The top of the lifting column needs an end that a robot arm can be bolted to. The column is a 170 mm square steel tube with a 6 mm wall and 10 mm outer corners. Measure from its axis.

A 22 mm thick top plate lands on your upper face. It has four M12 clearance holes on a 138 mm square, and two 8 mm dowels on a 120 circle at 92° and 272° that reach 9 mm down into you. Angles run anticlockwise seen from above, and 0° points away from the column's guides. A cable connector with an M32 x 1.5 thread sits on the axis and is fitted from above.

The arm tilts the joint with 790 Nm standing and 1150 Nm at peak, and twists it with up to 980 Nm. The face has to be square to the column's guides, because any error grows over 1.6 m of arm. We build 100 columns a year.

Squareness decides the order of work. A 20 mm S235 plate is profile cut to the column's outline, 170 square with 10 mm corners, and welded on. Then it is faced to 19 mm with the column lying on its guide face as datum, so weld distortion is cut away.

All holes follow the welding. The four M12 threads run right through. When the arm tilts over a corner at its peak, one screw takes up to 1150 / 0.195 = 5.9 kN. The threads lie 4 mm clear of the tube's inner wall.

The two dowel holes are reamed through together with the top plate, and the pair stays together. The connector screws straight into an M32 x 1.5 thread on the axis, so it needs no nut inside the closed tube. The head is powder coated with the column, with its upper face, threads and dowel holes masked: a film there would spoil the squareness, let the screws settle and clog the holes.

The part in CadQuery (millimetres):

```python
"""Column head."""

import cadquery as cq

TURN = 2
PLATE_BOLTS = 138
BASE_PCD = 120
BASE_DOWEL = (8, 40)
CONNECTOR_D = 32
COLUMN = 170
COLUMN_R = 10
PLATE = 20  # thickness as welded on
FACING = 1  # milled off the upper face after welding
HEAD_T = PLATE - FACING

head = (
    cq.Workplane("XY")
    .rect(COLUMN, COLUMN)
    .extrude(HEAD_T)
    .edges("|Z")
    .fillet(COLUMN_R)
)

head = head.faces(">Z").workplane().rarray(PLATE_BOLTS, PLATE_BOLTS, 2, 2).hole(12)
head = head.faces(">Z").workplane().hole(CONNECTOR_D)

# Two dowels in the top plate reach down into the column's head and up into the arm base.
head = head.faces(">Z").workplane().polarArray(BASE_PCD / 2, 90 + TURN, 360, 2).hole(BASE_DOWEL[0])

result = head
```
